A handle's spindle must turn exactly a quarter turn, and this washer limits it. Datum: the spindle's shoulder, on its axis. Behind the shoulder the spindle is an 8 mm square, on which a cam follows and is clamped by a screw. In front of the shoulder the shank is 14 mm across. It runs in a plastic boss about 21 mm in diameter, whose end face is 0.4 mm in front of the shoulder. Half of that end, 180° round, is cut back a further 5 mm, and the two ends of the cut serve as stops. The user can put 10 N m on the spindle at either end of the turn. Yearly need: 10,000, for indoor use.

The cut in the boss spans 180° and the turn is 90°, so the washer carries a lug that fills the remaining 90°.

The lug is a quarter ring, 7.3 to 11 mm in radius, which clears the shank by 0.3 mm. It rises 5 mm and so stays 0.4 mm short of the bottom of the cut. At about 9 mm radius, 10 N m becomes 1.1 kN. Spread over the 15 mm² where lug and boss meet, that is about 75 MPa on the plastic, so the lug uses nearly all the height there is. Sheared at its root, the lug itself sees only about 20 MPa.

The disc is 22 mm across and 2.5 mm thick, with an 8.15 mm square hole that slips over the spindle. Zinc die casting makes disc, square and lug together, with 1° of draft on the lug, and it is used as cast.

CAD program (CadQuery, mm):

```python
"""Stop washer."""

import math

import cadquery as cq

DRAFT = 1
SQUARE_HOLE = 8.15
STOP_D, STOP_T, STOP_H, STOP_BORE = 22, 2.5, 5, 14.6

# the lug fills a quarter of the rim, and leaves a quarter turn free in the boss's cut
r_out, r_in = STOP_D / 2, STOP_BORE / 2
c45 = math.sqrt(0.5)
lug = (
    cq.Workplane("XY")
    .moveTo(0, r_out)
    .threePointArc((-r_out * c45, r_out * c45), (-r_out, 0))
    .lineTo(-r_in, 0)
    .threePointArc((-r_in * c45, r_in * c45), (0, r_in))
    .close()
    .extrude(STOP_H, taper=DRAFT)
)

square = cq.Sketch().rect(SQUARE_HOLE, SQUARE_HOLE).vertices().fillet(0.6)
washer = (
    cq.Workplane("XY")
    .circle(STOP_D / 2)
    .extrude(-STOP_T)
    .cut(cq.Workplane("XY").placeSketch(square).extrude(-STOP_T))
    .union(lug)
)

result = washer
```
